Mortar leaves a pump through a 66 mm round port in a flat steel plate and must be led to the coupling of a 25 mm hose. A bar 12 mm wide crosses the port, flush with the plate's outer face, and the mortar passes on both sides of it. The coupling screws onto a male G3/4 thread (ISO 228) on the port's axis. The flow is about 11 L/min, with grains up to 3 mm, at 20 bar in service and 30 bar under test. On the plate's outer face, two M16 nuts on 30 mm washers stand 78 mm each side of the axis, and a spanner must reach them. The part stays on the plate for good, and the passage is flushed with water daily. The yearly need is 300.

Mortar packs where a passage steps, so the bore narrows evenly from the port's 66 mm to 19 mm over 42 mm, then runs straight. Some mortar can still settle behind the port's bar, and the daily flush has to clear it. Nineteen millimetres is six times the largest grain and still leaves metal under the thread.

It is turned in one piece from S235, which welds to the plate. The base is 80 mm across with an 8 mm straight rim for the weld, and it leaves 23 mm to the nuts' washers. The whole part is 73 mm long.

The spigot's last 19 mm carry the thread, with a lead-in chamfer. Behind it a 6 mm groove, 23.6 mm in diameter, lets the threading tool run out. The wall is thinnest there, 2.3 mm, and at 30 bar its hoop stress is 3 × 9.5 / 2.3 = 12 MPa. Paint keeps off the rust.

The model, in CadQuery:

```python
"""Outlet cone."""

import cadquery as cq

PORT_D = 66
CONE_D, CONE_L, SPIGOT_L, SPIGOT_BORE, SPIGOT_RELIEF = 80, 48, 25, 19, (23.6, 6)
SPIGOT_D = 26.44

# The half section (r, z) of a round piece.
CONE_OUTSIDE = [(CONE_D / 2, 0), (CONE_D / 2, 8), (SPIGOT_D / 2, CONE_L), (SPIGOT_RELIEF[0] / 2, CONE_L), (SPIGOT_RELIEF[0] / 2, CONE_L + SPIGOT_RELIEF[1]),
                (SPIGOT_D / 2, CONE_L + SPIGOT_RELIEF[1]), (SPIGOT_D / 2, CONE_L + SPIGOT_L - 1.4), (SPIGOT_D / 2 - 1.4, CONE_L + SPIGOT_L)]
CONE_BORE = [(SPIGOT_BORE / 2, CONE_L + SPIGOT_L), (SPIGOT_BORE / 2, CONE_L - 6), (PORT_D / 2, 0)]

cone = (
    cq.Workplane("XZ")
    .polyline(CONE_OUTSIDE + CONE_BORE)
    .close()
    .revolve(360, (0, 0, 0), (0, 1, 0))
)

result = cone
```
